Background: four frame members of a small robot meet at right angles, and a piece inside each corner joins them. Dimensions are from the inner corner line and from the middle of the free height.

Requirements:
- Free height 30 mm, between floor and upper flange.
- Side member: holes for countersunk M3 × 6 screws 7.5 from the corner line, 10.5 above and below the middle.
- End member: the same screws 7.5 from the line, 6.5 above and below.
- Both members are 3 mm thick, so 3 mm of each screw comes through.
- A gearbox of 25 mm diameter lies against the side member, its axis 20 from the corner line and 0.5 above the middle.
- The wheel twists the side member with 1 N m.
- 4,000 a year, for left and right, front and rear. Dry use.

So that nobody has to hold nuts inside the corner, the piece itself has the threads. I make it of mild steel angle, 12 × 12 × 3, sawn, milled, tapped and zinc plated. The 3 mm legs engage all of the screw that comes through, one full diameter. If the side screws took the whole twist, they would see 1,000/21 = 48 N.

The gearbox reaches to 7.5 mm from the corner line, so a 12 mm leg would run into it. A round relief of 13.3 mm radius clears it and still leaves 1.5 mm of metal beside the screw holes.

The relief is centred on the middle height, not on the gearbox's axis. The piece then fits either way up with 0.4 mm to spare, and one part does for all four corners. At 29 mm high it has 0.5 mm free at each end.

The model, in build123d:

```python
"""Corner angle. Heel on the Z axis; the leg along X lies on the side rail, the leg along Y on the end rail."""

from build123d import *

WHEELBASE = 160
M3 = 3
SIDE_L = 200
CORNER_H, CORNER_LEG, CORNER_T = 29, 12, 3
CORNER_HOLE = 7.5  # from the heel
CORNER_SIDE_PITCH, CORNER_END_PITCH = 21, 13
CORNER_RELIEF_R = 13.3  # clears the gearbox
AXLE_X = WHEELBASE / 2
INSIDE_X = SIDE_L / 2

with BuildPart() as angle:
    with BuildSketch():
        Rectangle(CORNER_LEG, CORNER_T, align=Align.MIN)
        Rectangle(CORNER_T, CORNER_LEG, align=Align.MIN)
    extrude(amount=CORNER_H / 2, both=True)
    with BuildSketch(Plane.XZ):
        with Locations((INSIDE_X - AXLE_X, 0)):
            Circle(CORNER_RELIEF_R)
        with Locations((CORNER_HOLE, 0)), GridLocations(0, CORNER_SIDE_PITCH, 1, 2):
            Circle(M3 / 2)
    extrude(amount=-CORNER_T, mode=Mode.SUBTRACT)
    with BuildSketch(Plane.YZ), Locations((CORNER_HOLE, 0)), GridLocations(0, CORNER_END_PITCH, 1, 2):
        Circle(M3 / 2)
    extrude(amount=CORNER_T, mode=Mode.SUBTRACT)

result = angle.part
```
